Inside a sealed, clear camera tube on an underwater vehicle, this piece holds a board camera and a compass module to one end cap. Measured from that cap's inner face and the tube's axis, the camera (32 mm square, two M3 holes 22 mm apart across the tube) sits 70 mm along and the compass (25 mm square, two M3 holes 16.7 mm apart) 28 mm along, both with their backs 12 mm behind the axis; the cap offers two M3 threads 24.5 mm either side of the axis, and a 4 mm cable enters between them. A black liner of 65.6 mm bore slides on over the mount and is guided by 2.5 mm wide grooves centred 13 mm behind the axis; the air is dry, stray reflections spoil the picture, and 100 are wanted yearly.

Two faces at right angles do the whole job, one on the cap and one under the modules, so it is a laser-cut angle with a single bend. I use 2 mm aluminium 5052-H32: it bends well, does not disturb the compass, and runs in the liner's 2.5 mm grooves with 0.5 mm to spare.

The width comes from the liner. At 14 mm behind the axis, where the sheet's far face lies, a 65.6 mm bore is 59.3 mm wide. I make the mount 58.5 mm. Its web is 90 mm long, 4 mm past the camera's edge.

The leg's screw holes lie on the axis line, 14 mm up from the web's back, with an 8 mm hole between them for the cable's grommet. The leg ends 8 mm beyond that line. Black anodising keeps the mount from shining into the lens.

The part in CadQuery (millimetres):

```python
"""Camera mount. The cap's inner face is x = 0; the tube's axis runs along x at z = 14, and the camera looks toward +z."""

import cadquery as cq

SIDES = (-1, 1)  # either side of the centre line
CLEAR = {3: 3.4, 4: 4.5, 5: 5.5, 8: 8.5}  # clearance holes
SHEET = 2
GROMMET_HOLE = 8
CAM_HALF = 86
CAM_PLUG = 16
MOUNT_W, MOUNT_WEB, MOUNT_TOE, MOUNT_L, MOUNT_SCREW_Z = 58.5, 12, 8, 90, 24.5
CAMERA_HOLES = 22
COMPASS = (25, 25, 6)
COMPASS_X = 42


def angle_plate(web, leg, width, t=SHEET):
    """An angle of sheet: the web lies on z = 0 from the bend on, the leg rises with its back on x = 0."""
    return (
        cq.Workplane("XZ")
        .moveTo(web, 0)
        .lineTo(2 * t, 0)
        .tangentArcPoint((0, 2 * t), relative=False)
        .lineTo(0, leg)
        .lineTo(t, leg)
        .lineTo(t, 2 * t)
        .tangentArcPoint((2 * t, t), relative=False)
        .lineTo(web, t)
        .close()
        .extrude(width / 2, both=True)
        .faces(">X").edges("|Z").fillet(t)
        .faces(">Z").edges("|X").fillet(t)
    )


MOUNT_SCREWS = [(0, way * CAMERA_HOLES / 2) for way in SIDES] + [(-COMPASS_X, way * COMPASS[0] / 3) for way in SIDES]  # x from the camera's centre, away from the cap
MOUNT_START = CAM_HALF - CAM_PLUG

web_holes = (
    cq.Workplane("XY")
    .pushPoints([(MOUNT_START + x, y) for x, y in MOUNT_SCREWS])
    .circle(CLEAR[3] / 2)
    .extrude(SHEET)
)
leg_holes = (
    cq.Workplane("YZ")
    .pushPoints([(way * MOUNT_SCREW_Z, MOUNT_WEB + SHEET) for way in SIDES])
    .circle(CLEAR[3] / 2)
    .extrude(SHEET)
)
grommet_hole = (
    cq.Workplane("YZ")
    .center(0, MOUNT_WEB + SHEET)
    .circle(GROMMET_HOLE / 2)
    .extrude(SHEET)
)

result = (
    angle_plate(MOUNT_L, MOUNT_WEB + SHEET + MOUNT_TOE, MOUNT_W)
    .cut(web_holes)
    .cut(leg_holes)
    .cut(grommet_hole)
)
```
